The forward legs of a boat's hopper stand on a thin deck, and when the boat bumps the bank each leg twists the deck fore and aft with about 5 N m. Please design the member under the deck that takes this moment to the two nearest bulkheads.

Datum: the deck's underside and the fore bulkhead's mid-plane. Both bulkheads are 2 mm ABS, with 264 mm between their facing sides. The leg's centre is 22 mm aft of the datum plane and 22 mm outboard of your member's mid-plane. An angle bracket under the leg offers you a flat flange, 30 mm long, reaching 24 mm below the deck. The bulkheads' upper edges can be notched to suit you, with 0.2 mm a side. Cables pass 35 mm below the deck, and there is 10 mm free beyond either bulkhead.

It stays dry but warm, up to 40 °C. There are two per boat and 150 boats a year.

A strip standing on edge is the lightest way to carry a moment in its own plane. The leg is near one end, so most of its 5 N m, about 4.6, runs into the long side of the span. A 26 x 2 mm section has a modulus of 225 mm³, which gives 20 MPa, about half of what ABS yields at, without counting the deck it is bonded to. Against buckling the deck does count: alone, so thin a strip would tip sideways at about 1 N m. Its upper edge must therefore be glued to the deck along its whole length.

The 26 mm depth covers the bracket's whole 24 mm flange and stays 9 mm above the cables. The strip is 274 mm long, so it passes through both bulkheads and shows 3 mm beyond each. The end forces are about 5 N m / 0.266 m = 19 N. The end that is pressed down rests on the floor of its notch, so contact helps the glue there; the other end is pressed up against the deck, which its bond to the bulkhead holds down.

ABS matches the bulkheads and takes the same adhesive. It is laser-cut flat, with 2 mm corner radii.

The model, in build123d:

```python
"""Leg stringer. Stands on edge under the deck, through notches in two bulkheads, and takes a forward leg's fore-and-aft moment.

Drawn lying flat on z = 0: x runs aft and y up. The origin is the strip's middle, 133 mm aft of the fore bulkhead's mid-plane and 13 mm below the deck's underside.
"""

from build123d import *

WALL = 2
BULKHEAD_Y = {"aft": -182, "mid": -410, "fore": -676}
STRINGER_H = 26
STRINGER_LAP = 3


def pad(size, low, high, at=(0, 0), radius=0, mode=Mode.ADD):
    """A rectangular boss or pocket on the piece being built."""
    with BuildSketch(Plane.XY.offset(low)) as shape:
        with Locations(at):
            RectangleRounded(*size[:2], radius) if radius else Rectangle(*size[:2])
    extrude(shape.sketch, amount=high - low, mode=mode)


MID_BAY_L = BULKHEAD_Y["mid"] - BULKHEAD_Y["fore"] - WALL
size = (MID_BAY_L + 2 * (WALL + STRINGER_LAP), STRINGER_H, WALL)
radius = WALL

with BuildPart() as piece:
    pad(size, 0, size[2], radius=radius)

result = piece.part
```
